Two plain bearings carry each of a toy's six turning faces. One design must serve both places, so 120,000 a year.

- Shaft: die-cast zinc, 4.5 mm, up to 150 rpm, turned by hand and by motor. Play across should be about 0.1 mm.
- Housing 1: a 6.2 mm hole in a clear polycarbonate plate, 1.5 mm deep, with a round recess above it, 7.3 mm across and 0.4 mm deep.
- Housing 2: a 6.2 mm hole in a circuit board 0.8 mm thick. Behind the board 1.1 mm is free, up to a part that turns with the shaft.
- A gear wheel and a shaft collar run between the two housings. Wheel underside and collar top stand 0.8 and 1 mm off the seats, and the bearings take their thrust.

Thrust reaches 30 N when somebody squeezes the face. The polycarbonate should not be stressed more than holding needs. No upkeep is possible.

Acetal slides on zinc with little friction and needs no upkeep. At this number, moulding is the obvious way.

The barrel is 6.25 mm across and 1.5 mm long, a light press of 0.05 mm in either housing. The bore is 4.65 mm, because the press closes it by about 0.05 mm in the circuit board, which hardly gives, and by about 0.03 mm in the polycarbonate. The shaft then keeps 0.10 to 0.12 mm of play; a 4.6 mm bore would leave it only 0.05 to 0.07 mm. A flange 7.1 mm across and 0.8 mm thick faces the wheel or the collar. It takes the thrust, and because it lies on the inner side of each housing, the parts between shut both bushes in even if the press fit relaxes. Under 30 N the flange's face sees 30 / 19 mm² = 1.6 MPa.

A gate mark on the rim could foul the recess, which has only 0.1 mm of room round the flange. The rim therefore has a flat 0.4 mm deep, and the gate sits in it. The barrel's end is bevelled 0.3 mm to lead it into its hole.

The part in CadQuery (millimetres):

```python
"""Bush."""

import cadquery as cq

SLIP = 0.1  # the shaft's play in the bore, once the bush is pressed in
GRIP = 0.05  # press fit of the barrel in its hole; it closes the bore by up to as much
JOURNAL_D = 4.5
BUSH_SEAT, BUSH_L, BUSH_FLANGE_D, BUSH_FLANGE_T = 6.2, 1.5, 7.1, 0.8
BUSH_FLAT = 0.4  # on the flange's rim: the gate's vestige stays inside the flange's seat

barrel = (
    cq.Workplane("XY")
    .circle((BUSH_SEAT + GRIP) / 2)
    .extrude(BUSH_L)
    .faces(">Z")
    .edges()
    .chamfer(0.3)
)

flange = (
    cq.Workplane("XY")
    .circle(BUSH_FLANGE_D / 2)
    .extrude(-BUSH_FLANGE_T)
    .cut(
        cq.Workplane("XY")
        .box(BUSH_FLANGE_D, BUSH_FLANGE_D, 3 * BUSH_FLANGE_T)
        .translate((BUSH_FLANGE_D - BUSH_FLAT, 0, 0))
    )
)

result = (
    barrel.union(flange)
    .faces(">Z")
    .workplane(origin=(0, 0, 0))
    .hole(JOURNAL_D + SLIP + GRIP)
    .faces("<Z")
    .edges("%CIRCLE")
    .edges(cq.selectors.RadiusNthSelector(0))
    .chamfer(0.2)
)
```
